A drone's camera head tilts 90° between two cheeks 22.2 mm apart, and this is its lower half, split level with the tilt axis (x along the axis, y aft, z up). The cheeks have bores of 4.06 mm at x = 11.1 and 5.06 mm at x = -11.1; outside them a gear sits at x = 12.6 to 15.4 on flats 3 mm apart, and a torsion spring of 0.3 mm wire winds round the other journal, through which a 1 mm video lead leaves. Inside go a 13 x 11 x 1 mm sensor board with its front at y = -8.6 and a 7.2 mm lens barrel; a 0.8 mm front plate ends at y = -18.1, and the upper half takes a 1.4 mm screw at y = -3.4. Behind the head, the bracket that carries the cheeks begins at y = 8.3. The gear can apply 40 mN m; 60,000 a year fly outdoors.

Splitting the head on its axis lets board, lens and lead be laid in from above, and each half then carries half of both journals. ABS injection moulding gives this half shell in one piece, with 1 mm walls.

The head is 21.4 mm wide, so it turns with 0.4 mm beside each cheek. Its back is rounded about the axis and keeps at least 0.6 mm from the bracket at every tilt. The gear's journal is 4 mm across with a flat 1.5 mm below the axis; the other is 5 mm, large enough for a 3 mm bore for the video lead. A small notch in its end makes room for the spring's tail.

Two slotted blocks hold the sensor board by its edges, so it needs no screws. Each block ends at 7.6 mm from the middle, 1 mm beyond its slot and clear of the side wall. Run solid into that wall, it would be about 3 mm thick against walls of 1 mm, and would leave a sink mark on the head's side. A lesser mark may remain underneath, where 2 mm stands under the board's edge. In front, a shallow recess within a 1 mm rim seats the plate. The screw comes from below through a 3 mm well, which hides its head.

The model, in build123d:

```python
"""Camera lower."""

import functools
import math
from build123d import *

SIDES = (1, -1)
DRAFT = 1.0
SMALL_PILOT = 1.1
SMALL_CLEAR = 1.6
SMALL_WELL = 3.0
SMALL_BOSS = 3.1
HEAD_WIDTH, HEAD_HEIGHT, HEAD_FLAT, HEAD_FRONT = 21.4, 15.2, 8.6, -18.1
FACE_RIM, FACE_T, LENS_D = 1.0, 0.8, 7.2
CHEEK_OUT = 18
HEAD_STOP = (3, 8, 5)  # width, y and z of the upper half's lug, which meets the bracket just above level
TRUNNION_D, TRUNNION_FLAT, CABLE_TRUNNION_D, CABLE_TRUNNION_END, CABLE_BORE = 4, 1.5, 5, -14.8, 3
HEAD_SCREW_Y = -3.4
GEAR_FROM = 12.6
GEAR_TO = 15.4
SENSOR_Y, SENSOR_BOARD = -8.6, (13, 11, 1)


def tan(degrees):
    return math.tan(math.radians(degrees))


def rectangle(x0, x1, y0, y1, r=0):
    return [(x0, y0, r), (x1, y0, r), (x1, y1, r), (x0, y1, r)]


def inside(plan, inset):
    """The plan moved inward."""
    moved = []
    for before, corner, after in zip([plan[-1], *plan], plan, [*plan[1:], plan[0]]):
        a, b = (Vector(corner[:2]) - Vector(before[:2])).normalized(), (Vector(after[:2]) - Vector(corner[:2])).normalized()
        at = Vector(corner[:2]) + Vector(-a.Y - b.Y, a.X + b.X) * (inset / (1 + a.dot(b)))
        r = corner[2] if len(corner) > 2 else 0
        moved.append((at.X, at.Y, r and max(r - math.copysign(inset, a.cross(b).Z), 0.3)))
    return moved


def outline(plan, inset=0.0, z=0.0):
    """The face within a plan, its corners rounded."""
    plan, edges, ends = inside(plan, inset), [], []
    for before, corner, after in zip([plan[-1], *plan], plan, [*plan[1:], plan[0]]):
        at, r = Vector(*corner[:2], z), corner[2]
        a, b = (Vector(*before[:2], z) - at).normalized(), (Vector(*after[:2], z) - at).normalized()
        half = math.radians(a.get_angle(b)) / 2
        ends.append((at + a * (r / math.tan(half)), at + (a + b).normalized() * (r / math.sin(half) - r), at + b * (r / math.tan(half)), r) if r else (at, at, at, 0))
    for (start, middle, end, r), following in zip(ends, [*ends[1:], ends[0]]):
        if r:
            edges.append(Edge.make_three_point_arc(start, middle, end))
        edges.append(Edge.make_line(end, following[0]))
    return Face(Wire(edges))


def block(plan, root, tip, inset=0.0, draft=DRAFT, mode=Mode.ADD, on=Plane.XY):
    """A plan raised from the height root to the height tip, narrowing toward the tip by its draft."""
    if draft < 0:
        root, tip, inset, draft = tip, root, inset + abs(tip - root) * tan(draft), -draft
    face, toward = on * outline(plan, inset, root), on.z_dir * math.copysign(1, tip - root)
    face = face if face.normal_at().dot(toward) > 0 else -face
    extrude(face, abs(tip - root), taper=draft, mode=mode)


def post(x, y, root, tip, d, draft=DRAFT, mode=Mode.ADD, on=Plane.XY):
    """A round boss or cored hole, d across at its tip."""
    h, axis = abs(tip - root), Plane(on.from_local_coords((x, y, root)), z_dir=on.z_dir * math.copysign(1, tip - root))
    add(Solid.make_cone(d / 2 + h * tan(draft), d / 2, h, axis) if draft else Solid.make_cylinder(d / 2, h, axis), mode=mode)


def hole(x, y, mouth, bottom, d, on=Plane.XY):
    post(x, y, mouth, bottom, d, 0, Mode.SUBTRACT, on)


def rib(a, b, root, tip, t=1.0, mode=Mode.ADD):
    """A wall from a to b in plan, t thick at its tip."""
    a, b = Vector(a), Vector(b)
    across = Vector(0, 0, 1).cross(b - a).normalized() * (t / 2)
    block([(p.X, p.Y) for p in (a - across, b - across, b + across, a + across)], root, tip, -abs(tip - root) * tan(0.6), 0.6, mode)


def sided(plan, side):
    """A plan on +x, or its mirror image."""
    return plan if side > 0 else [(-c[0], *c[1:]) for c in reversed(plan)]


FRONTAL = Plane.XZ  # plans in (x, z); heights run toward the nose
LATERAL = Plane.YZ  # plans in (y, z); heights run along x


def head_section(inset, y):
    """Flat above and below, bulging at the sides."""
    x, z, bulge = HEAD_FLAT - inset * 0.6, HEAD_HEIGHT / 2 - inset, HEAD_WIDTH / 2 - inset
    with BuildSketch(FRONTAL.offset(-y)) as section:
        with BuildLine():
            for side in SIDES:
                ThreePointArc((side * x, -side * z), (side * bulge, 0), (side * x, side * z))
                Line((side * x, side * z), (-side * x, side * z))
        make_face()
        fillet(section.vertices(), max(2.2 - inset, 0.8))
    return section.sketch.face()


@functools.cache
def head_body(inset):
    r = HEAD_HEIGHT / 2 - inset
    with BuildPart() as body:
        extrude(head_section(inset, HEAD_FRONT + (FACE_T + inset) * bool(inset)), 30, dir=(0, 1, 0))
        if not inset:
            fillet(body.faces().sort_by(Axis.Y)[0].edges(), 0.5)
        block([(-30, -r - 0.02), (r + 0.1, -r - 0.02, r), (r + 0.1, r + 0.02, r), (-30, r + 0.02)], -15, 15, draft=0, mode=Mode.INTERSECT, on=LATERAL)
    return body.part


def spring_notch():
    """In the end of the lower trunnion, for the tail of the tilt spring."""
    return rectangle(CABLE_TRUNNION_END - 1, CABLE_TRUNNION_END + 1, 0, CABLE_TRUNNION_D)


def camera_shell(side):
    """The upper (1) or lower (-1) half of the head, with half of each trunnion."""
    outer = side * (HEAD_HEIGHT / 2 - 0.5)
    width, height, t = SENSOR_BOARD
    with BuildPart() as room:
        add(head_body(1.0))
        block(rectangle(-15, 15, HEAD_FRONT + FACE_T + 1.15, 15), 0, side * 9, mode=Mode.INTERSECT)
        post(0, HEAD_SCREW_Y, outer, 0, SMALL_BOSS if side > 0 else SMALL_WELL + 1.9, mode=Mode.SUBTRACT)
        for end in SIDES:  # slotted blocks that hold the sensor board, clear of the side walls, which would sink
            block(sided(rectangle(width / 2 - 1.2, width / 2 + 1.1, SENSOR_Y - 1.1, SENSOR_Y + t + 1.1), end), outer, side * 3, mode=Mode.SUBTRACT)
    with BuildPart() as recess:
        extrude(head_section(FACE_RIM, HEAD_FRONT), 2 * FACE_T, dir=(0, 1, 0))
        block(rectangle(-15, 15, -30, HEAD_FRONT + FACE_T + 0.09), 0, side * 9, draft=0.6, mode=Mode.INTERSECT)
    with BuildPart() as shell:
        add(head_body(0))
        block(rectangle(-15, 15, HEAD_FRONT, 15), 0, side * 9, draft=0.6, mode=Mode.INTERSECT)
        post(0, 0, 5, GEAR_TO + 0.2, TRUNNION_D, 0, on=LATERAL)
        post(0, 0, -5, CABLE_TRUNNION_END, CABLE_TRUNNION_D, 0, on=LATERAL)
        if side > 0:
            rib((0, 4), (0, HEAD_STOP[1]), 0, HEAD_STOP[2], HEAD_STOP[0])
        add(room.part, mode=Mode.SUBTRACT)
        hole(0, 0, -8, -CHEEK_OUT, CABLE_BORE, LATERAL)
        block(rectangle(GEAR_FROM - 0.1, CHEEK_OUT, -3, 3), side * TRUNNION_FLAT, side * 3, draft=0, mode=Mode.SUBTRACT)
        add(recess.part, mode=Mode.SUBTRACT)
        hole(0, 0, -HEAD_FRONT, -HEAD_FRONT - 3, LENS_D + 0.1, FRONTAL)
        block(rectangle(-width / 2 - 0.1, width / 2 + 0.1, SENSOR_Y - 0.05, SENSOR_Y + t + 0.05), 0, side * (height / 2 + 0.05), draft=0, mode=Mode.SUBTRACT)
        split(bisect_by=Plane.XY, keep=Keep.TOP if side > 0 else Keep.BOTTOM)
        if side > 0:
            post(0, HEAD_SCREW_Y, 0, 4, SMALL_PILOT - 0.05, 0.6, Mode.SUBTRACT)
        else:
            post(0, HEAD_SCREW_Y, -HEAD_HEIGHT / 2, -1, SMALL_WELL, mode=Mode.SUBTRACT)
            hole(0, HEAD_SCREW_Y, -2, 0, SMALL_CLEAR)
            block(spring_notch(), 0, -0.5, draft=0, mode=Mode.SUBTRACT)
    return shell.part


@functools.cache
def make_camera_lower():
    return camera_shell(-1)


result = make_camera_lower()
```
